Two side walls close a benchtop cabinet between its floor and its deck, a space 270 mm high and 450 deep. The cabinet is 520 mm wide outside and must keep 482 mm clear between the walls for a 19 inch row of controls. Floor and deck each offer three M4 nuts, at -196, 0 and 196 mm from the panel's middle and 10.5 mm inside its outer face; no screw may show outside. A frame at the front and another at the rear reach 16 mm into the wall's space, with their faces 10.5 mm in from its ends. The walls carry the deck with a glass vacuum chamber on it, and are touched daily. We need 400 a year, without press tools, and can tumble only pieces up to 300 mm long.

Half of 520 less 482 leaves 19 mm for each wall, so I fold a pan 19 mm deep from 1.5 mm DC01 steel. Its outer face stays plain. The top and bottom flanges stand on floor and deck, stiffen the sheet and carry the screws: three 4.5 mm holes in each, 10.5 mm from the outer face, reached from inside the cabinet.

At front and rear the edge returns by a lip of 10 mm. That gives a rounded corner to the hand and still ends 0.5 mm short of the frames' faces.

With holes alike in both flanges, one panel serves left and right. It is laser cut and folded, lips before walls, then powder coated with the screw seats masked so that the screws earth it. At 450 mm it is too long to tumble, so the cut edges are brushed to 0.3 mm.

CAD program (CadQuery, mm):

```python
"""Side panel. Lies on its outer face, with y upward in the machine."""

import cadquery as cq

DEPTH, WIDTH, BODY_H = 450, 520, 308
FOOT_H = 20
PAN, LIP = 19, 10  # depth of the folded pans, and of their returned lips
SHEET, BEND_R = 1.5, 1.2
CORNER_GAP = 0.5  # the pans' corners keep their bend reliefs
EDGE_BREAK = 0.3  # on the cut edges of the pans and the long panels; small sheet pieces are tumbled instead
TRAY_TOP, DECK_Z = FOOT_H + PAN, FOOT_H + BODY_H
DECK_LIP = DECK_Z - PAN
SIDE_H = DECK_LIP - TRAY_TOP
LEDGE_W = 18
CORNER_X, SIDE_SCREW_Y = 196, WIDTH / 2 - SHEET - LEDGE_W / 2
SIDE_SCREWS = [(x, y) for y in (-SIDE_SCREW_Y, SIDE_SCREW_Y) for x in (-CORNER_X, 0, CORNER_X)]
CLEAR = {3: 3.4, 4: 4.5, 5: 5.5, 6: 6.6}


def pan(length, width, edge):
    """A folded pan on z = 0, with lips returned at both ends. The walls run on to close the corners."""
    bend = BEND_R + SHEET
    on_floor = (True, True, False)
    channel = (
        cq.Workplane("XY")
        .box(length - 2 * bend, width, PAN, centered=on_floor)
        .edges("|X and <Z")
        .fillet(bend)
        .faces(">Z or <X or >X")
        .shell(-SHEET)
    )
    lipped = (
        cq.Workplane("XY")
        .box(length, width - 2 * (bend + CORNER_GAP), PAN, centered=on_floor)
        .edges("|Y")
        .fillet(bend)
        .faces("<Y or >Y")
        .shell(-SHEET)
        .cut(cq.Workplane("XY", origin=(0, 0, PAN / 2)).box(length - 2 * LIP, width, PAN, centered=on_floor))
    )
    ear = (bend + CORNER_GAP, PAN - bend - CORNER_GAP)
    ears = cq.Workplane("XY", origin=(0, 0, ear[0]))
    side_y, end_x = (width - SHEET) / 2, (length - SHEET) / 2
    sides = ears.pushPoints([(0, -side_y), (0, side_y)]).rect(length, SHEET).extrude(PAN - ear[0])
    ends = (
        ears.pushPoints([(-end_x, 0), (end_x, 0)])
        .rect(SHEET, width - 2 * (SHEET + CORNER_GAP))
        .extrude(ear[1] - ear[0])
    )
    # all round the rim; no finger reaches into the bend reliefs
    return (
        channel.union(lipped)
        .union(sides)
        .union(ends)
        .faces()
        .filter(lambda face: any(abs(e.Length() - SHEET) < 0.01 for e in face.Edges()))
        .edges()
        .filter(lambda e: e.Length() > 2 * bend)
        .chamfer(edge)
    )


screw_holes = (
    cq.Workplane("XZ")
    .pushPoints([(x, WIDTH / 2 - y) for x, y in SIDE_SCREWS if y > 0])
    .circle(CLEAR[4] / 2)
    .extrude(WIDTH, both=True)
)

result = pan(DEPTH, SIDE_H, EDGE_BREAK).cut(screw_holes)
```
